Two welded side plates of an arm's elbow stand 110 mm apart and are 12 thick. Their upper halves are free, and a side load on the arm pushes only one of them outward. I want a tie between them that shares the load: up to 7 kN, pull or push.

It sits midway between two link pins that are 170 apart, one above the other. Links 80 high swing 30° up and down about those pins, which leaves a free radius of 33 round the tie's axis. An M10 x 25 screw comes through each plate. The tie is fitted from the side after the plates are welded and painted. One per arm, 120 a year.

A plain round bar does this. Its length is the painted gap less 0.1, which is 109.7 on an arm welded true, and I choose 30 mm bright bar: it stays 18 mm clear of the links at the ends of their swing, and its end faces give the plates a broad seat round the screw holes.

Pull goes through the M10 screws, 7,000 / 58 = 121 MPa, which is easy for them. Push goes through the faces. Each end has an M10 thread 22 deep; the screw uses 13 of it after passing the plate.

The diameter stays as the bar comes, so the lathe only faces, chamfers, drills and taps. That is why I take free-cutting steel. The 1 mm chamfers help the bar slip in between painted plates without scraping them, but only if it has room. Paint of about 0.1 mm on each plate leaves 109.8, so a bar of the full 110 would not go in, and 109.7 has 0.1 to spare. Welding can shift the gap by some tenths more. So before a bar is faced, measure the painted gap of its own arm at the screw holes, and face the bar to that length less 0.1 mm; the screws then draw the plates onto its ends. Zinc plating keeps it from rusting.

CAD program (build123d, mm):

```python
"""Elbow spacer."""

from build123d import *

PITCH = {3: 0.5, 4: 0.7, 5: 0.8, 6: 1, 8: 1.25, 10: 1.5, 12: 1.75, 16: 2}
LEAD_IN = 1
CHEEK_GAP = 110
PAINT_T, SPACER_PLAY = 0.1, 0.1  # on each plate; between the painted plates
PIN_THREAD = 22
ELBOW_SPACER_D = 30
LOW, HIGH = (Align.CENTER, Align.CENTER, Align.MIN), (Align.CENTER, Align.CENTER, Align.MAX)
FLIP = Rot(180, 0, 0)


def round_bar(d, z0, z1, mode=Mode.ADD):
    with Locations((0, 0, z0)):
        Cylinder(d / 2, z1 - z0, align=LOW, mode=mode)


def tapped(d, depth, pitch=None):
    """A blind thread, down from the current places, over its core hole."""
    pitch = pitch or PITCH[d]
    Cylinder(d / 2, depth, align=HIGH, mode=Mode.SUBTRACT)
    Cylinder(round(d - pitch, 1) / 2, depth + 2 * pitch, align=HIGH, mode=Mode.SUBTRACT)


d = ELBOW_SPACER_D
length = CHEEK_GAP - 2 * PAINT_T - SPACER_PLAY  # on an arm welded true; each bar is faced to its own arm's painted gap, less the play
thread = PIN_THREAD

with BuildPart() as piece:
    round_bar(d, 0, length)
    chamfer(piece.edges().filter_by(GeomType.CIRCLE), LEAD_IN)
    with Locations(Pos(0, 0, length), FLIP):
        tapped(10, thread)

result = piece.part
```
